- Makes a prosthetic finger's outer joint curl as its knuckle bends. Two work side by side in each finger; 1,200 a year.
- Datum: knuckle axis, X along the first segment, Z toward the finger's back.
- Rear end: turns on a 2.95 mm stud, at (4.17, 4.32) with the finger open and (-4.32, 4.17) closed; in between it passes (0, 6).
- Front end: fixed on a 2 mm pin, at (56.23, 7.53) open and (47.72, 7.59) closed.
- Room: a groove 1.4 mm wide. Its roof is at Z 7.2 from X 7 to 38, since a motor lies above. At the knuckle the link has only 1.2 mm, between the block that carries the stud and a lug outside it.
- Load: 250 N tension in each link, with 50 N on the fingertip; a light push as the finger opens.
- Slow movement, greased, some sweat.

Both positions give the same distance between the holes, 52.16 mm, so a rigid link will do, and it can push as well as pull.

A straight one doesn't fit. In the closed finger its centre line passes X 38 at about Z 7, and half of a 3 mm width brings its edge to 8.5, under a roof at 7.2. So the link dips by up to 1.6 mm.

That bow costs strength: 250 N gives 83 MPa of pull and about 270 MPa of bending in a 3 x 1 mm section. I therefore take spring-hard stainless 301, where 350 MPa is modest. The 1 mm sheet leaves 0.2 mm on each side of the groove, and 0.1 mm on each side at the knuckle.

The outline is laser-cut and both holes are reamed: 3.00 mm to run on the stud, and 2.02 mm to be bonded to the pin. The eyes have radii of 2.3 and 2 mm.

The part in CadQuery (millimetres):

```python
"""Coupling link, drawn flat: origin at the rear hole, X toward the front hole, Y toward the finger's back, thickness along Z."""

import math
import cadquery as cq

OPEN = {"finger": -10, "thumb": -45}
CLOSED = {"finger": 80, "thumb": 20}
FIRST_L, MIDDLE_Z = 52, 11.2  # the middle axis, from the knuckle axis
LINK_PIN = 2
BOND = 0.02
ANCHOR_R, ANCHOR_ANGLE = 6, {"finger": 56, "thumb": 28}  # the links' studs on the block; the thumb's lie near dead centre, so that its tip curls little and presses hard
STUD_D = 3
CRANK_R, CRANK_ANGLE, MIDDLE_OPEN = 5.6, -33, {"finger": 8, "thumb": 12}  # the links' front pin, round the middle axis; the middle joint's angle in the open hand
LINK_T = 1
LINK_W = 3
LINK_EYE_R = (2.3, 2)
LINK_BOW = [(6, -0.8), (42, -1.6)]  # the links dip under the motor


def polar(radius, angle):
    return radius * math.cos(math.radians(angle)), radius * math.sin(math.radians(angle))


def anchor_at(kind, flex=0):
    """The links' studs in a "finger" or the "thumb", seen from the first segment."""
    return polar(ANCHOR_R, ANCHOR_ANGLE[kind] + flex)


def crank_at(middle):
    x, z = polar(CRANK_R, CRANK_ANGLE - middle)
    return FIRST_L + x, MIDDLE_Z + z


LINK_L = {kind: math.dist(anchor_at(kind, OPEN[kind]), crank_at(MIDDLE_OPEN[kind])) for kind in CLOSED}
LINK_HOLES = {kind: [(0, STUD_D), (length, LINK_PIN + BOND)] for kind, length in LINK_L.items()}


def link_blank(kind):
    points = [(0, 0), *LINK_BOW, (LINK_L[kind], 0)]
    line = cq.Wire.makePolygon([cq.Vector(x, y, 0) for x, y in points]).fillet(6)
    blank = cq.Workplane("XY").add(line).toPending().offset2D(LINK_W / 2).extrude(LINK_T)
    for x, radius in zip((0, LINK_L[kind]), LINK_EYE_R):
        blank = blank.union(cq.Workplane("XY").center(x, 0).circle(radius).extrude(LINK_T))
    return blank


kind = "finger"

link = link_blank(kind)
for x, d in LINK_HOLES[kind]:
    link = link.cut(cq.Workplane("XY").center(x, 0).circle(d / 2).extrude(LINK_T))

result = link
```
